The bridge beam of a dispensing robot (50 a year) spans two posts whose inner faces are 430 mm apart, fixed by M5 threads 227 mm either side of its middle and 49 mm above and below, with a 5 mm dowel at each end 33 mm below. Its front seats two 15 mm guide rails, 432 mm long, 66 mm apart and centred 18 mm left of the middle, with M4 screws every 60 mm, and three ball screw supports held by M5 screws at 142.5 mm right and 225 mm left (10 mm above and below centre) and M4 at 204 mm right (23 mm above and below). Each support also stands on two 4 mm dowels, at 151.5 mm right (10 mm above and below), 230 mm left (4 mm above and below) and 204 mm right (9 mm above and below). An M3 screw holds the home sensor 218 mm right and 33 mm above centre, and two M4 screws in each end of the beam, 22 mm above and below centre, hold the end caps. A slider passes 36 mm in front of the rail seat beyond 53 mm from centre; it carries 140 N about 130 mm ahead of the seat.

The slider must reach rails and screw along the whole length, so the section has to be open in front. I use an extruded 6063-T6 channel, 118 mm high, with an 8 mm floor and 4 mm walls. The walls rise 34 mm and clear the slider by 2 mm.

Sawn to 472 mm, it laps 21 mm onto each post. As a simple span it sags about 140 x 454³ / (48 x 69,000 x 1,980,000) = 0.002 mm. Twist is its weak side, because a channel isn't a closed tube, and it must be measured under load.

Only the rail seat is milled, 82 mm wide, with one 1.7 mm shoulder for the first rail. Seat, shoulder and dowel holes are cut in one set-up, so they stay true to each other.

The supports' screws come from behind. Their heads are sunk, since those at 225 mm lie against a post; this leaves 2.5 mm under the M5 heads.

The part in FreeCAD (millimetres):

```python
"""Beam. x = 0 lies 208 mm right of its middle; x points right, y up, and z forward from the rail seat."""

import FreeCAD as App
import Part
from FreeCAD import Vector


def grid(a, b, centre=(0, 0)):
    """The four points at +-a, +-b from a centre."""
    return [(centre[0] + i * a, centre[1] + j * b) for i in (-1, 1) for j in (-1, 1)]


def row(count, pitch, middle=0):
    """Evenly spaced places about a middle."""
    return [middle + (k - (count - 1) / 2) * pitch for k in range(count)]


CLEARANCE = {3: 3.4, 4: 4.5, 5: 5.5, 6: 6.6}
COUNTERBORE = {3: 6, 4: 7.5, 5: 9, 6: 10.5}
LEAD_IN, PRESS = 0.4, 0.02  # chamfer at the mouth of a seat; what a seat is cut under for a ground pin
PIN_D = 4
PIN_SLIP = 0.03
STROKE = 300
RUN_OUT = 5
FLOOR, SHOULDER_H = 8, 1.7  # under the rails; the milled edge that the first rail is pushed against
SHOULDER_W = 3
RAIL_W = 15
RAIL_Y = 33
RAIL_X = -226
RAIL_SCREWS = [(x, s * RAIL_Y) for s in (-1, 1) for x in row(7, 60, RAIL_X)]
SLIDER_L = 116
SLIDER_HOME = -76
NUT_BLOCK_L = 28
FLANGE_T = 8
BEARING_BLOCK_L = 20
BEARING_BLOCK_FIX, TAIL_FIX = [(-13.5, s * 10) for s in (-1, 1)], [(-5, s * 10) for s in (-1, 1)]  # each near the face that the bumper strikes
BEARING_BLOCK_PINS, TAIL_PINS = [(-4.5, s * 10) for s in (-1, 1)], [(-10, s * 4) for s in (-1, 1)]
BUMPER_T = 5
BRACKET_T = 8
BRACKET_FIX, BRACKET_PINS = [(-BRACKET_T / 2, s * 23) for s in (-1, 1)], [(-BRACKET_T / 2, s * 9) for s in (-1, 1)]
SENSOR_AHEAD = 28
SENSOR_AT = (SLIDER_HOME + SLIDER_L / 2 + SENSOR_AHEAD, RAIL_Y)
PORT_Y = 22  # screw ports in the floor's ends
CHANNEL_H = 34
WALL = 4
BEAM_L = 472
BEAM_H = 118
BRIDGE_MOTOR_X = 208
BEAM_SCREWS, BEAM_PINS = grid(227, 49), [(s * 227, -RAIL_Y) for s in (-1, 1)]  # into the posts
BEARING_AT = -52
WAYS = {"+X": Vector(1, 0, 0), "-X": Vector(-1, 0, 0), "+Z": Vector(0, 0, 1), "-Z": Vector(0, 0, -1)}


def on(face, level, points):
    """Places on a face, each a point and the way outward. The points give the other two coordinates in their order."""
    k = "XYZ".index(face[1])
    return [(Vector(*p[:k], level, *p[k:]), WAYS[face]) for p in points]


def moved(points, du=0, dv=0):
    return [(p[0] + du, p[1] + dv) for p in points]


def hole(places, d, depth, lead_in=False):
    """Round holes; a seat gets its lead-in."""
    tools = []
    for point, outward in places:
        tools.append(Part.makeCylinder(d / 2, depth, point, -outward))
        if lead_in:
            tools.append(Part.makeCone(d / 2 + LEAD_IN, d / 2 - LEAD_IN, 2 * LEAD_IN, point, -outward))
    return tools


def pinned(places, depth, d=PIN_D, pressed=False):
    """Dowel holes: the pin is pressed into one piece and slips into the other."""
    return hole(places, d - PRESS if pressed else d + PIN_SLIP, depth, lead_in=True)


def counterbored(places, m, seat, depth):
    """Room for a cap screw whose head bears at the depth of seat."""
    return hole(places, CLEARANCE[m], depth) + hole(places, COUNTERBORE[m], seat)


# The face of the nut block that carries the nut, with the slider at home.
NUT_AT = BEARING_AT - BEARING_BLOCK_L - BUMPER_T - RUN_OUT - NUT_BLOCK_L
# The inner face of the tail block, whose bumper meets the nut's flange.
TAIL_AT = NUT_AT - FLANGE_T - STROKE - RUN_OUT - BUMPER_T
SUPPORT_SCREWS = moved(BEARING_BLOCK_FIX, BEARING_AT) + moved(TAIL_FIX, TAIL_AT)
SUPPORT_PINS = moved(BEARING_BLOCK_PINS, BEARING_AT) + moved(TAIL_PINS, TAIL_AT) + BRACKET_PINS

BEAM_X = (-BRIDGE_MOTOR_X - BEAM_L / 2, BEAM_L / 2 - BRIDGE_MOTOR_X)
PORTS = [(s * PORT_Y, -FLOOR / 2) for s in (-1, 1)]

# Channel, with its outer corners rounded
beam = Part.makeBox(BEAM_L, BEAM_H, FLOOR + CHANNEL_H, Vector(BEAM_X[0], -BEAM_H / 2, -FLOOR))
beam = beam.makeFillet(1, [e for e in beam.Edges if abs(e.Length - BEAM_L) < 1e-6])
beam = beam.cut(Part.makeBox(BEAM_L + 2, BEAM_H - 2 * WALL, CHANNEL_H + 1,
                             Vector(BEAM_X[0] - 1, -BEAM_H / 2 + WALL, 0)))

# The rails' seat with its one shoulder
shoulder = Part.makeBox(BEAM_L, SHOULDER_W, SHOULDER_H,
                        Vector(BEAM_X[0], -RAIL_Y - RAIL_W / 2 - SHOULDER_W, 0))
beam = beam.fuse(shoulder).removeSplitter()

holes = hole(on("-X", BEAM_X[0], PORTS), 3.3, BEAM_L)

# The holes of the screw's supports
holes += pinned(on("+Z", 0, SUPPORT_PINS), FLOOR, pressed=True)
holes += counterbored(on("-Z", -FLOOR, SUPPORT_SCREWS), 5, 5.5, FLOOR)
holes += counterbored(on("-Z", -FLOOR, BRACKET_FIX), 4, 4.5, FLOOR)

# Threads
holes += hole(on("-X", BEAM_X[0], PORTS) + on("+X", BEAM_X[1], PORTS), 4, 10)
holes += hole(on("+Z", 0, RAIL_SCREWS), 4, FLOOR)
holes += hole(on("+Z", 0, [SENSOR_AT]), 3, FLOOR)

# The posts' screws and pins
holes += counterbored(on("+Z", 0, moved(BEAM_SCREWS, -BRIDGE_MOTOR_X)), 5, 3.5, FLOOR)
holes += pinned(on("-Z", -FLOOR, moved(BEAM_PINS, -BRIDGE_MOTOR_X)), FLOOR, 5)

for tool in holes:
    beam = beam.cut(tool)

result = beam.removeSplitter()
Part.show(result)
```
